Design the winding for an electromagnet that shakes a parts feeder. It runs on 220 V, 50 Hz and may draw 0.12 A; the steel armature must feel a peak pull of at least 100 N across a 0.5 mm air gap. The E-shaped core has a middle leg of 24 x 18 mm and two outer legs of 24 x 9 mm. A bobbin sits on the middle leg: its tube measures 26.5 x 20.5 mm outside, with cheeks 17.5 mm apart. From the tube's surface there is 10 mm of room for the winding, with its outer insulation allowed for separately. The magnet vibrates all day in a closed housing. Each machine has two, so 80 are needed a year.

Voltage and core area set the flux. With 4,000 turns, B = 220 / (4.44 x 50 x 4,000 x 0.000432 m²) = 0.57 T, well below saturation. Over 864 mm² of pole faces the peak pull is B²A / 2μ₀ = 113 N.

The gap then takes about 0.08 A. With 3,000 turns it would take about 0.14 A, over the limit.

The winding fills the 17.5 mm between the cheeks and builds up 9 mm from the tube, to 44.5 x 38.5 mm outside. That stays 1 mm inside the room given. Each turn has 9 x 17.5 / 4,000 = 0.039 mm², so the wire must measure less than 0.2 mm over its enamel. The outer corners are rounded to 10 mm, as the wire lays itself.

Enamelled copper wire is wound straight onto the bobbin and impregnated, so that vibration cannot chafe the turns.

The model, in CadQuery:

```python
"""Magnet coil."""

import cadquery as cq

CORE_STACK = 24
CORE_LEG = 18
BOBBIN_PLAY = 0.25
BOBBIN_WALL = 1
BOBBIN_H = 19.5
COIL_BUILD = 9


def round_the_leg(build, z):
    """A layer of this thickness round the bobbin's eye, between two heights."""
    return (
        cq.Workplane("XY")
        .workplane(offset=z[0])
        .rect(CORE_STACK + 2 * (BOBBIN_PLAY + build), CORE_LEG + 2 * (BOBBIN_PLAY + build))
        .extrude(z[1] - z[0])
        .edges("|Z")
        .fillet(build)
    )


start = BOBBIN_WALL
build = COIL_BUILD

between_cheeks = (BOBBIN_WALL, BOBBIN_H - BOBBIN_WALL)
result = round_the_leg(start + build, between_cheeks).cut(round_the_leg(start, between_cheeks))
```
